A guide rod in a torch lifter stands on the inside of an aluminium floor and is pulled down onto it by an M4 × 16 screw from below, and this part passes the screw's force to the floor. Taking the rod's axis and the floor's underside as datum, the rod's 6.4 mm hole opens into a recess 11 mm across and 2 mm deep, and the rod's tapped end lies 2.5 mm up; a flange 7 mm thick covers everything from 4 mm to one side of the axis, against that underside. The place is open to sparks and damp, the screw's head is 7 mm across, and one is needed for each of 1,500 lifters a year.

The screw head alone would bear on a sliver of metal: it is 7 mm across and the hole is 6.4 mm. A wider face is needed, but the flange begins only 4 mm from the axis. So the collar has two diameters.

Its rim, 10.5 mm across and 1.8 mm thick, lies in the recess above the flange and bears on about 54 mm² of floor. Below it the body is 7 mm across, the same as the screw head, and passes the flange with 0.5 mm to spare. The rim is 0.2 mm thinner than the recess is deep, so the flange can cover its edge and still sit flat.

The collar's top stays 0.5 mm short of the rod's end, so the screw clamps the floor and not the collar against the rod. At 5 mm long, it lets the screw enter the rod by 10.5 mm. It is turned from 303 stainless bar, which needs no coating in the open, with a 4.3 mm hole.

CAD program (build123d, mm):

```python
"""Rod collar, drawn upside down.

z = 0 is the rim's face that bears on the floor, 2 mm above the floor's underside, and z points down from there.
"""

from build123d import *

M4_CLEAR = 4.3
COLLAR_D, COLLAR_OUT = 7, 3
COLLAR_RIM_D = 10.5
COLLAR_RIM_H = 1.8
COLLAR_SINK = 2


def disc(d, z=0, bore=0):
    with BuildSketch(Plane.XY.offset(z)) as face:
        Circle(d / 2)
        if bore:
            Circle(bore / 2, mode=Mode.SUBTRACT)
    return face.sketch


with BuildPart() as collar:
    extrude(disc(COLLAR_RIM_D, bore=M4_CLEAR), COLLAR_RIM_H)
    extrude(disc(COLLAR_D, bore=M4_CLEAR), COLLAR_SINK + COLLAR_OUT)

result = collar.part
```
